We need the body of a disposable 10 ml syringe, 50 million a year. Measure from the zero line, rearward positive.

- A rubber stopper enters from behind and slides on oil. Its two ribs are 16.7 ±0.15 mm across and need 4 to 7% nominal interference along the scale. Its nose leans 25 degrees from square and would come to a point 3.7 mm ahead of zero.
- A rigid 15.2 mm disc follows and must pass.
- Stop the rear rib, 3.4 mm behind the reading edge, 10% or more past 10 ml.
- Empty, the thumb rest stands at 91.1 mm; leave 12.5 mm free before it.
- Front: male slip cone, 3.925 to 4.027 mm at its end, 6% taper, 7.5 mm or longer, axis within 5 mm of the underside.

It holds 300 kPa and takes 65 N from two fingers. Contents show, with marks every 0.5 ml. It mustn't roll.

The ribs' interference fixes the bore: 15.8 mm at mid-scale, with 0.2 degrees of draft, gives 6.9% at zero and 4.5% at 10 ml. Ten millilitres then take 51 mm.

Medical polypropylene is clear enough, cheap, and gives enough to strip a low bead off the core. That bead, at 69 mm, narrows the bore to 15.6 mm: it catches the rear rib but passes the 15.2 mm disc.

It is injection moulded along its axis and parted at the flange, clear of bore and cone. The tube's wall is 0.9 mm; 300 kPa puts 2.7 MPa in it. The end cone copies the stopper's nose, so little liquid stays behind.

The tip sits 5.5 mm off the axis, 4.2 mm above the level of the flange's flat. The flange is 25.8 mm wide, with flats 19.4 mm apart against rolling. The mouth, at 76.5 mm, leaves 14.6 mm to the thumb rest. The 21 lines are stamped afterwards.

The part in build123d (millimetres):

```python
"""Barrel."""

from math import pi, radians, tan
from build123d import *

BORE = 15.8  # at the middle of the scale
WALL = 0.9
TUBE_DRAFT = 0.2  # inside and outside, off polished steel; more would spoil the seal and the even scale
BARREL_L = 76.5
CONE_ANGLE = 25  # the barrel's end and the stopper's nose
END_WALL = 1.1  # along the axis
APEX_R = 0.6  # the cone's blunt end
SHOULDER = 1.3  # ahead of the zero line
SHOULDER_FILLET = 0.8
BORE_FILLET = 0.4
FLANGE_D, FLANGE_FLATS, FLANGE_T = 25.8, 19.4, 1.5
FLANGE_CORNER = 5
FLANGE_COVE, RIM_FILLET = 1, 0.4
MOUTH_D, FLARE_D, FLARE_L = 16.3, 17, 1.5  # they lead the stopper in
BEAD_AT = 69
BEAD_H, BEAD_STOP, BEAD_LEAD, BEAD_FILLET = 0.25, 0.5, 1.7, 0.4  # stops the rear rib; as high as strips off the core
LUER_MIN = 3.925
LUER_MAX = 4.027
LUER_TAPER = 0.06
TIP_END = 13.5  # ahead of the zero line
TIP_OFFSET = 5.5  # eccentric, opposite the scale
TIP_FILLET, TIP_COVE = 0.3, 1  # the root lies behind the cone
PASSAGE_D = 1.9
CAPACITY_ML, STEP_ML = 10, 0.5
TICK_R, TICK_DEPTH, TICK_ARC = 0.4, 0.05, 40  # black lines, sunk by a hot-foil die after moulding
DRAFT = 0.6
R_BORE = BORE / 2
LUER_D = (LUER_MIN + LUER_MAX) / 2
SLOPE = tan(radians(CONE_ANGLE))
MM_PER_ML = 1000 / (pi * R_BORE**2)
SCALE_L = CAPACITY_ML * MM_PER_ML


def on_cone(r, ahead=0):
    """The point at radius r on the cone that meets the bore at x = -ahead."""
    return (r - R_BORE) * SLOPE - ahead, r


def on_bore(x):
    return x, R_BORE + (x - SCALE_L / 2) * tan(radians(TUBE_DRAFT))


def on_tube(x):
    return x, on_bore(x)[1] + WALL


def on_tip(length):
    """The point on the Luer cone at that length from its end, about the tip's own axis."""
    return length - TIP_END, (LUER_D + LUER_TAPER * length) / 2


def corners(sketch, *points):
    return [sketch.vertices().sort_by_distance(p)[0] for p in points]


def make_chamber():
    """The room inside the barrel: bore, bead, flare and the passage through the tip."""
    crest = (BEAD_AT + BEAD_STOP, on_bore(BEAD_AT)[1] - BEAD_H)
    with BuildPart() as chamber:
        with BuildSketch() as section:
            Polygon((on_cone(APEX_R)[0], 0), (BARREL_L, 0), (BARREL_L, FLARE_D / 2), (BARREL_L - FLARE_L, MOUTH_D / 2),
                    on_bore(crest[0] + BEAD_LEAD), crest, on_bore(BEAD_AT), on_cone(on_bore(0)[1]), on_cone(APEX_R), align=None)
            fillet(corners(section, on_bore(0)), BORE_FILLET)
            fillet(corners(section, crest), BEAD_FILLET)
        revolve(axis=Axis.X)
        with BuildSketch(Plane.YZ.offset(-TIP_END)), Locations((0, -TIP_OFFSET)):
            Circle(PASSAGE_D / 2)
        extrude(amount=TIP_END, taper=-DRAFT)
    return chamber.part


def make_plain_barrel():
    """The barrel as it leaves the mould, with a smooth tube."""
    chamber = make_chamber()
    with BuildPart() as barrel:
        # End cone, tube and finger flange
        with BuildSketch() as tube:
            root = on_tube(BARREL_L - FLANGE_T)
            Polygon((on_cone(APEX_R, END_WALL)[0], 0), (BARREL_L, 0), (BARREL_L, FLANGE_D), (root[0], FLANGE_D), root, on_tube(-SHOULDER),
                    (-SHOULDER, R_BORE - (SHOULDER - END_WALL) / SLOPE), on_cone(APEX_R, END_WALL), align=None)
            fillet(corners(tube, on_tube(-SHOULDER)), SHOULDER_FILLET)
            fillet(corners(tube, root), FLANGE_COVE)
        revolve(axis=Axis.X)
        # The flange's outline, with two flats against rolling
        with BuildSketch(Plane.YZ) as flange:
            Circle(FLANGE_D / 2)
            Rectangle(2 * FLANGE_D, FLANGE_FLATS, mode=Mode.INTERSECT)
            fillet(flange.vertices().filter_by(lambda v: abs(v.Y) > R_BORE), FLANGE_CORNER)
        extrude(amount=2 * BARREL_L, both=True, mode=Mode.INTERSECT)
        fillet(barrel.edges(Select.NEW).filter_by(Axis.X, reverse=True), RIM_FILLET)
        # Luer tip
        with BuildSketch(Plane.XY.offset(-TIP_OFFSET)) as tip:
            Polygon((-TIP_END, 0), (0, 0), on_tip(TIP_END), on_tip(0), align=None)
            fillet(corners(tip, on_tip(0)), TIP_FILLET)
        revolve(axis=Axis((0, 0, -TIP_OFFSET), (1, 0, 0)))
        fillet(barrel.edges(Select.NEW), TIP_COVE)
        add(chamber, mode=Mode.SUBTRACT)
    return barrel.part


plain = make_plain_barrel()
with BuildPart() as barrel:
    add(plain)
    # Graduation: long lines at the whole millilitres, short ones at the halves
    for first, count, arc in ((0, CAPACITY_ML + 1, TICK_ARC), (STEP_ML, CAPACITY_ML, TICK_ARC / 2)):
        with BuildSketch(Plane.XZ.rotated((TICK_ARC / 2, 0, 0))):
            with Locations([on_tube((first + i) * MM_PER_ML) for i in range(count)]), Locations((0, TICK_R - TICK_DEPTH)):
                Circle(TICK_R)
        revolve(axis=-Axis.X, revolution_arc=arc, mode=Mode.SUBTRACT)

result = barrel.part
```
